Where an upright steel rod of a robot's linkage meets its lower bearing eye, the joint needs bracing on both sides, in the plane in which the rod swings. The rod is a 42.4 mm tube and the eye a 90 mm ring, 70 mm wide, with its centre on the tube's line. A weld bead already runs round the tube where it enters the ring, 39 to 45 mm from the eye's centre. On one side the tube has a 3.5 mm vent hole, in the plane of the swing and 119 mm from the eye's centre. The rod carries up to 2.5 kN, pulling and pushing in each cycle, and its own inertia bends it at this joint. The bracing is welded on in the open and painted. Two go on each robot, which makes 600 a year.

A flat plate on each side, welded along the tube and round the ring, widens the joint from 42 mm to nearly the ring's 90. I cut it from 8 mm S235 by laser; the piece is small enough to tumble, so its edges need no handwork.

It reaches to 200 mm from the eye's centre and tapers to 5 mm there. The stiffness therefore fades along the tube, from 18 mm of plate beside the ring to 5 mm at the end. That still leaves a small step, and the weld round it is where a crack would start first. The 2.5 kN puts only 6 N/mm² into the tube's 394 mm² there; the bending comes on top. At the ring it follows the rim with a 45.1 mm radius, 0.1 mm clear, so it drops into place and locates itself along the tube. Nothing centres it on the ring's width, so the welding jig must hold it 31 mm in from each face of the ring.

The inner corner is cut off at a slant. Without that, the plate would sit on the existing bead between tube and ring and stand away from both.

With the tube's vent hole in the plane of the swing, one of the two plates would cover it, and air heated in the tube would blow out through the plate's fresh welds. I have therefore asked the rod's designer to turn the tube a quarter turn about its own line, so that the hole comes out between the plates, 33 mm round the tube from the middle of each. A notch in the plate would free the hole too, but it would break the weld and give it two more ends where a crack could start.

The model, in build123d:

```python
"""Levelling rod gusset."""

import math
from types import SimpleNamespace as Sizes
from build123d import *

CENTRING = 0.1
ROD_PIVOT = Sizes(name="30206", bore=30, od=62, width=17.25, cone=16, cup=14, land=40, seal=7, thread=25, pitch=1.5, nut=(38, 9.5), grams=(78, 152),
                  eye=90, half=35, clip=2, groove=65, tube=42.4, wall=3.2, seat=39)
ROD_GUSSET = Sizes(length=200, thick=8)
pivot = ROD_PIVOT

rim, low, high = pivot.eye / 2 + CENTRING, pivot.tube / 2 + CENTRING, pivot.eye / 2 - 6
on_rim = lambda y: (math.sqrt(rim**2 - y**2), y)
with BuildPart() as gusset:
    with BuildSketch():
        with BuildLine():
            Polyline(on_rim(low + 6), (rim + 4, low), (ROD_GUSSET.length, low), (ROD_GUSSET.length, low + 5), (on_rim(high)[0], high + 3), on_rim(high))
            RadiusArc(on_rim(high), on_rim(low + 6), rim)
        make_face()
    extrude(amount=ROD_GUSSET.thick / 2, both=True)

result = gusset.part
```
